- This piece seals the nose cover of a spraying drone to its frame. It must stay on the cover when that is lifted off.
- Datum: x toward the tail, y right, z up from the ground.
- Cover's edge: a 2.4 mm wall in a closed ring. Outside corners of the right half: (−332.6, 53.4), (−251.8, 135.6), (−185.1, 135.8), (−136.4, 174.6), (−125.6, 171.3), (−126.5, 141), (−138.9, 118); the left half mirrors it. True at z = 350, leaning in 1 degree upward.
- Frame's rim: at least 3.5 mm wide, about flush with the cover's outside. Its height z by x: 307 to x = −329, 340 at −302, 362 at −190, 368 at −140, 371 at −126.
- Hard stops hold the cover's edge 2.2 mm above the rim. The cover's M3 screws pass through 4 mm holes, so it can shift 0.5 mm in any level direction.
- Hosing, crop chemicals, sun, 40 °C; opened for service. Yearly need: 1,500.

A seal that is squeezed for years and opened now and then needs low set, so I press it in silicone. It is one closed ring that follows the rim's slopes, with no joint to leak.

The section is a channel with a foot. The channel's slot is 2.24 mm wide for a 2.4 mm wall, so it grips the cover and lifts off with it. Its legs are 1 mm thick and reach 2.5 mm up the wall. Under the cover's edge lies a 1.2 mm web.

Free height from edge to foot is 2.9 mm. The stops leave 2.2, so the seal is squeezed by 0.7 mm, about a quarter. The foot is only 2.2 mm wide, which keeps the closing force low. It starts 0.4 mm in from the cover's outside, and most of it stays on the rim when the cover shifts 0.5 mm.

Near the nose the foot alone is not safe. Between x = −329 and −302 the rim climbs 33 mm in 27, so a cover that sits 0.5 mm forward stands 0.6 mm higher above it, and the foot keeps only 0.1 mm of squeeze. On that stretch a bead, 1 mm wide, therefore runs along the middle of the foot and reaches 0.6 mm further down, which makes the free height 3.5 mm. With the cover forward the gap is 2.8 mm, and the bead is still squeezed by 0.7 mm, a fifth.

The price is a harder squeeze when the cover sits further back. With the cover centred, the bead is squeezed by 1.3 mm, over a third. With the cover 0.5 mm back, the gap there is 1.6 mm, and the bead is squeezed by 1.9 mm, over half. The rubber has room to spread on both sides, but it closes harder and takes more set, so a seal whose bead has gone flat is replaced at service.

CAD program (CadQuery, mm):

```python
"""Nose gasket."""

import math
import cadquery as cq

RIM = [(-345, 307), (-329, 307), (-302, 340), (-190, 362), (-140, 368), (126, 423), (240, 433), (310, 433)]
SKIN = 2.4
GASKET, GASKET_FREE, GASKET_WEB = 2.2, 2.9, 1.2  # height fitted and free, and the web under the cover's edge
GASKET_FOOT, GASKET_LEG = (0.4, 2.6), (0.9, 2.5)  # the foot's edges from the cover's outside, and thickness and height of the legs
GASKET_BEAD, COVER_PLAY = (1, 2), 0.5  # the bead's edges from the cover's outside, and how far the cover can shift
NOSE_PLAN = [(-332.6, 53.4), (-251.8, 135.6), (-185.1, 135.8), (-136.4, 174.6), (-125.6, 171.3), (-126.5, 141), (-138.9, 118)]
NOSE_TRUE = 350


def tan(degrees):
    return math.tan(math.radians(degrees))


def both(half):
    """A whole outline from its right half."""
    return [*half, *((x, -y) for x, y in reversed(half))]


def inset(points, by):
    """The outline moved inward, with sharp corners."""
    ring = [cq.Vector(x, y, 0) for x, y in points]
    turn = math.copysign(1, sum(a.cross(b).z for a, b in zip(ring, ring[1:] + ring[:1])))
    inward = [cq.Vector(0, 0, turn).cross(b - a).normalized() for a, b in zip(ring, ring[1:] + ring[:1])]
    moved = [p + (m + n) * (by / (1 + m.dot(n))) for p, m, n in zip(ring, inward[-1:] + inward, inward)]
    return [(p.x, p.y) for p in moved]


def outline(points):
    return cq.Face.makeFromWires(cq.Wire.makePolygon([cq.Vector(*p) for p in points], close=True))


def skinned(lower, upper):
    """The solid with flat faces between two rings of corners."""
    sides = [outline([lower[k - 1], lower[k], upper[k], upper[k - 1]]) for k in range(len(lower))]
    shell = cq.Shell.makeShell([outline(lower), outline(upper), *sides])
    return cq.Workplane(obj=cq.Solid.makeSolid(shell))


def prism(points, z0, z1, draft, at):
    """An outline, true at the height at, whose walls lean in by the draft as z rises."""
    return skinned(*([(*p, z) for p in inset(points, (z - at) * tan(draft))] for z in (z0, z1)))


def across(profile, half=400):
    """A side profile, drawn right across."""
    return cq.Workplane("XZ").polyline(profile).close().extrude(half, both=True)


def lifted(profile, lift):
    return [(x, z + lift) for x, z in profile]


def above(profile, lift=0.0):
    return across([*lifted(profile, lift), (profile[-1][0], 700), (profile[0][0], 700)])


def between(lower, upper):
    return across([*lower, *reversed(upper)])


points = both(NOSE_PLAN)
true_z = NOSE_TRUE


def band(outer, inner):
    return prism(inset(points, outer), 300, 440, 1, true_z).cut(prism(inset(points, inner), 290, 450, 1, true_z))


def layer(low, high):
    return between(lifted(RIM, low), lifted(RIM, high))


leg, high = GASKET_LEG
# where the rim is steep, the bead's underside keeps the full squeeze on a cover that sits forward; elsewhere it lies within the foot
(x0, z0), (x1, z1) = RIM[1:3]
squeeze = GASKET_FREE - GASKET
bead = [RIM[0], (x0 - COVER_PLAY, z0), (x0 + COVER_PLAY, z0 - squeeze), (x1 + COVER_PLAY, z1 - squeeze), (x1 + 3 * COVER_PLAY, z1), *RIM[3:]]

result = (
    band(-leg, SKIN + leg)
    .intersect(layer(GASKET - GASKET_WEB, GASKET + high))
    .union(band(*GASKET_FOOT).intersect(layer(GASKET - GASKET_FREE, GASKET)))
    .union(band(*GASKET_BEAD).intersect(between(bead, lifted(RIM, GASKET / 2))))
    .cut(band(0.08, SKIN - 0.08).intersect(above(RIM, GASKET)))
)
```
